Dental forceps stay open because a ring, drawn back by the thumb along both shanks, stops them from springing apart. The shanks are 5.5 mm thick; with the ring centred 27 mm behind the pivot, their straight outer edges lie 11.2 mm either side of the centre line at the ring's rear face, 28.5 mm behind the pivot, and both corners of each edge are bevelled at 22.5 degrees to the flat faces, 1.1 mm wide across the face. At the smallest locked opening the edges slope 9.1 degrees a side and push outward with 210 N each, and the ring must hold there on oiled steel with a friction coefficient of 0.1; it also has to pass over shut beaks 21 mm wide at assembly, and survive steam at 134 °C, in 4,000 forceps a year.

Flat contact on a 9.1 degree slope needs a friction coefficient of tan 9.1° = 0.16, more than oiled steel gives. Each end of the window therefore narrows in two flanks at 22.5 degrees, matched to the bevels. They wedge the shank and multiply friction by 1 / sin 22.5° = 2.6, so 0.062 is enough.

The window is 23.4 mm long, which passes the beaks and leaves 0.5 mm beyond each wedged edge, so the bevels carry the load. It is 5.9 mm high, for 0.2 mm over each face.

The ring is laser cut from 3 mm stainless 420 plate, with no seam to open. The window is milled, with 0.8 mm corners for the cutter, before hardening to about 42 HRC. The 1.2 mm walls see only 105 N / 3.6 mm² = 29 MPa of direct tension along the sides. Bending at the ends is far higher and needs a load test.

The model, in FreeCAD:

```python
"""Lock loop. The origin is the ring's centre, 27 mm behind the pivot; X runs across the shanks, Z along them."""

import FreeCAD as App
import Part
from FreeCAD import Vector
from math import radians, tan

THICK = 5.5
WAIST_Y = 9.2
TRACK_ANGLE = 4
BEVEL_W, BEVEL_ANGLE = 1.1, 22.5  # both bevels of the outer edge wedge in a vee of the loop
LOOP_X, LOOP_W, LOOP_T, LOOP_R = 27, 3.0, 1.2, 2.5
LOOP_PLAY, LOOP_END_PLAY, WINDOW_R = 0.2, 0.5, 0.8  # over each face, beyond each wedged edge, in the corners
LOOP_GAP = THICK + 2 * LOOP_PLAY
LOOP_GRIP = WAIST_Y + (LOOP_X + LOOP_W / 2) * tan(radians(TRACK_ANGLE))  # wedged on both tracks
LOOP_SPAN = 2 * (LOOP_GRIP + LOOP_END_PLAY)


def upright_edges(shape):
    return [e for e in shape.Edges if abs(e.tangentAt(e.FirstParameter).z) > 0.99]


def loop_outline():
    length, width = LOOP_SPAN + 2 * LOOP_T, LOOP_GAP + 2 * LOOP_T
    block = Part.makeBox(length, width, LOOP_W, Vector(-length / 2, -width / 2, -LOOP_W / 2))
    return block.makeFillet(LOOP_R, upright_edges(block))


def loop_window():
    """The flanks at each end lie on the bevels of a shank."""
    slope = tan(radians(BEVEL_ANGLE))
    flank = LOOP_PLAY / slope + BEVEL_W + LOOP_END_PLAY
    end, side = LOOP_SPAN / 2, LOOP_GAP / 2
    end_side = side - flank * slope
    points = [
        (end, end_side),
        (end - flank, side),
        (flank - end, side),
        (-end, end_side),
        (-end, -end_side),
        (flank - end, -side),
        (end - flank, -side),
        (end, -end_side),
    ]
    outline = Part.makePolygon([Vector(x, y, -LOOP_W / 2) for x, y in points + points[:1]])
    window = Part.Face(outline).extrude(Vector(0, 0, LOOP_W))
    return window.makeFillet(WINDOW_R, upright_edges(window))


result = loop_outline().cut(loop_window())
Part.show(result)
```
